Above a driverless truck's roof, a post carries the navigation scanner and a touch screen. It is welded to a foot plate, whose top is the datum and which has a 46 mm cable hole, and ends 1086 higher under the flange of a 120 mm square sensor head of about 3 kg. A screen case of about 5 kg, 190 high and 89 deep, is welded round it with its middle at 642 and reaches 299 to the right; its sheets are cut to suit the post. Eight cables of 3 to 5 mm rise inside, and three of them leave into the screen case at 642, on the right. People lean on the screen with up to 500 N, 740 above the datum. The truck is built 500 times a year.

Leaning decides the section, since the equipment itself is light: 500 N x 740 mm = 370 N·m at the foot. The screen also hangs to one side and twists the post, which favours a closed round tube.

A 60 x 3 tube has a section modulus of 7290 mm³, so the foot sees 51 MPa. It bends by 1.5 mm at the screen and springs back. Plain S235 is enough, and it welds well to foot, flange and case.

The 54 mm bore gives eight cables room to lie side by side and to be drawn in one after another. At 60 outside, the tube also passes through the 89 mm deep case with space left for wiring.

The work is a saw cut to 1086 and one 25 mm hole at 642, through the right wall only. There the bending moment is down to 49 N·m, so the hole does no harm. Coating follows after welding.

The model, in FreeCAD:

```python
"""Mast."""

import FreeCAD as App
import Part
from FreeCAD import Vector

X = Vector(1, 0, 0)
PLATE = 12
COVER_WALL = 4
COVER_TOP = (230, 676)
ROOF_TOP = COVER_TOP[1] - COVER_WALL
MAST_D = 60
MAST_WALL = 3
MAST_TOP = 1770
MAST_Z = ROOF_TOP + PLATE
SCREEN_WAY = 25
CASE_Z = 1326


def ring(inside, outside, length):
    outer = Part.makeCylinder(outside / 2, length)
    return outer.cut(Part.makeCylinder(inside / 2, length))


def make_mast():
    mast = ring(MAST_D - 2 * MAST_WALL, MAST_D, MAST_TOP - MAST_Z)
    start = Vector(MAST_D / 2 + 1, 0, CASE_Z - MAST_Z)
    return mast.cut(Part.makeCylinder(SCREEN_WAY / 2, 13, start, -X))  # leads to the screen


result = make_mast()
Part.show(result)
```
